A drone's stabilised camera, 35 g with its mounting plate, rests on four of these, which must keep the rotors' shaking out of the picture. In hover the rotors turn at 8,000 rpm (133 Hz). Datum: z = 0 on the upper face of the fixed lower panel. That panel is 1.2 mm thick; the camera's plate, also 1.2 mm, lies above with its underside at z = 4.8. Both have a 4 mm hole on the damper's axis. A moving arm passes below at z = -3.7, and a circuit board lies above at z = 10.3. The camera must not come loose if the drone tumbles. It works outdoors from 0 to 40 °C, and 80,000 pieces are needed a year.

To isolate 133 Hz, the mount's own frequency must lie well below it. I aim for half, about 70 Hz: softer would let the camera sway when the drone turns sharply. That asks for 0.035 × (2π × 70)² = 6,800 N/m, or 1.7 N/mm for each damper.

I use 30 Shore A silicone, which stays soft in the cold. Between the panels it is a spool with a thin waist, 3.4 mm outside and 2.2 mm inside, so 5.3 mm² of section over 3.4 mm of length. At about 1.1 MPa this gives the 1.7 N/mm, but only up and down. Sideways the waist shears and bends, at about 0.3 N/mm for each damper, so there the camera's own frequency is about 30 Hz. That keeps the shaking out better still, but the camera sways about 0.3 mm for each g of sideways pull. I accept this: so small a shift doesn't show in a view metres away, and the camera's stabiliser corrects any tilt. Discs 6.4 mm across and 0.7 mm thick bear on both panels.

Beyond each panel a 5.6 mm bead holds against the 4 mm hole, so no screws are needed; how hard a jolt the soft beads hold is to be tested. The beads taper to 4.4 mm for pulling through, and the hollow middle lets them collapse. They end at z = -2.2, 1.5 mm above the moving arm. Both ends are alike, so it can't be fitted upside down. The mould splits along the axis, over a core pin.

CAD program (OpenSCAD, mm):

```openscad
// Damper. A spool of 30 Shore A with a thin waist: four carry the gimbal at 70 Hz up and down, half the rotors' speed in hover.

$fn = 96;

WALL = 1.2;
HOOD_Z = 53;
PLATE_Z = 59;
DAMPER_D = 6.4;
DAMPER_NECK = 4;
DAMPER_WAIST = 3.4;
DAMPER_BORE = 2.2;
WAIST_FILLET = 0.5;

gap = PLATE_Z - HOOD_Z - WALL;
neck = DAMPER_NECK / 2;
bead = DAMPER_NECK / 2 + 0.8;

// (radius, z) corners from the bottom up to the waist
half = [
    [DAMPER_BORE / 2, -WALL - 1],
    [neck + 0.2, -WALL - 1],
    [bead, -WALL - 0.3],
    [bead, -WALL],
    [neck, -WALL],
    [neck, 0],
    [DAMPER_D / 2, 0],
    [DAMPER_D / 2, 0.7],
    for (i = [0 : $fn / 4])
        let (a = 270 - i * 360 / $fn)
        [DAMPER_WAIST / 2 + WAIST_FILLET * (1 + cos(a)),
         0.7 + WAIST_FILLET * (1 + sin(a))]
];

module damper() {
    rotate_extrude()
        polygon(concat(
            half,
            [for (i = [len(half) - 1 : -1 : 0]) [half[i][0], gap - half[i][1]]]
        ));
}

damper();
```
